This shaft takes the drive from a small worm wheel down into a planetary gearbox, at 167 rpm and up to 0.25 N m, inside a greased housing. Heights count from the middle of the wheel's teeth: the wheel has an 8 mm bore, a hub that ends at -8 mm and a 2 mm cross hole at -5 mm; a 5 × 16 × 5 mm ball bearing sits from 7 to 12 mm, a 5 × 11 × 5 mm one from -24 to -19 mm, and the gearbox's 5 mm socket, with a flat 2 mm from the axis, runs from -37 to -45.5 mm below an 8 mm passage. Both inner rings must sit tight, their outer rings slide, and 200 shafts are needed a year.

Everything on this shaft is round except one flat, so it is turned between collet and centre, then cross drilled and ground on its journals. The steel is 42CrMo4, unhardened, because the load is light: in the 4.5 mm circle left inside the flat, 0.25 N m gives 14 MPa.

The diameters follow the order of fitting. The wheel slides on from the top over a 7.99 mm seat and rests on a 10 mm collar, where the pin locks it. The upper bearing then goes onto a 5.008 mm journal, against the 8 mm shoulder.

From below, the second bearing passes freely over a 4.99 mm tail and becomes tight only on its own 5.008 mm seat. A 7 mm neck stops its inner ring. The flat is 9 mm long and ends 1 mm above the socket's mouth, so the shaft goes in to its full 8 mm, 0.5 mm short of the socket's floor.

The part in FreeCAD (millimetres):

```python
"""Wheel shaft."""

import FreeCAD as App
import Part
from FreeCAD import Vector

RIGHT = Vector(1, 0, 0)
BEARING = {625: (5, 8.5, 16), 685: (5, 6.9, 11), 688: (8, 10.6, 16), 6800: (10, 12.9, 19)}  # bore, inner ring, outside
BEARING_W = 5
SNUG = 0.008
EASY = 0.01
CUBE = 42
HALF = CUBE / 2
NECK_D = 7
SHOULDER_EDGE = 0.2
JOURNAL_D, EASY_JOURNAL_D = BEARING[685][0] + SNUG, BEARING[685][0] - EASY
WHEEL_W = 4
WHEEL_BORE = 8
WHEEL_HUB_L = 6
WHEEL_SEAT_D = 10
WHEEL_PIN_Z = -(WHEEL_W + WHEEL_HUB_L) / 2
TOP_BEARING = 7
SPIGOT_H = 2
SLED_H = 17
INPUT_L, INPUT_FLAT = 7, 2


def turned(profile):
    """A solid of revolution about z, from (radius, z)."""
    points = [Vector(r, 0, z) for r, z in profile]
    face = Part.Face(Part.makePolygon(points + points[:1]))
    return face.revolve(Vector(0, 0, 0), Vector(0, 0, 1), 360)


def stepped(start, *steps, edge):
    """The outside of a shaft, from (diameter, end) of each step; each outer corner has its chamfer."""
    points, before = [], 0
    for (d, end), after in zip(steps, [s[0] for s in steps[1:]] + [0]):
        points += [(d / 2 - edge, start), (d / 2, start + edge)] if d > before + 2 * edge + 0.3 else [(d / 2, start)]
        points += [(d / 2, end - edge), (d / 2 - edge, end)] if d > after + 2 * edge + 0.3 else [(d / 2, end)]
        start, before = end, d
    return points


def shaft(profile):
    return turned([(0, profile[0][1]), *profile, (0, profile[-1][1])])


def wheel_shaft(start, *steps):
    """The given steps from below, then the wheel's collar, its seat and the upper journal; z = 0 in the middle of the wheel's teeth."""
    part = shaft(stepped(start, *steps, (WHEEL_SEAT_D, -WHEEL_W / 2 - WHEEL_HUB_L), (WHEEL_BORE - EASY, TOP_BEARING), (JOURNAL_D, TOP_BEARING + BEARING_W), edge=SHOULDER_EDGE))
    pin_hole = Part.makeCylinder(1, WHEEL_BORE, Vector(-WHEEL_BORE / 2, 0, WHEEL_PIN_Z), RIGHT)
    return part.cut(pin_hole)


INPUT_END, SLED_BEARING = -HALF - SLED_H - INPUT_L, SPIGOT_H - HALF - BEARING_W

part = wheel_shaft(INPUT_END, (EASY_JOURNAL_D, SLED_BEARING), (JOURNAL_D, SLED_BEARING + BEARING_W), (NECK_D, SLED_BEARING + BEARING_W + 2))
flat = Part.makeBox(JOURNAL_D - INPUT_FLAT, 2 * JOURNAL_D, INPUT_L + 2, Vector(INPUT_FLAT, -JOURNAL_D, INPUT_END))

result = part.cut(flat)
Part.show(result)
```
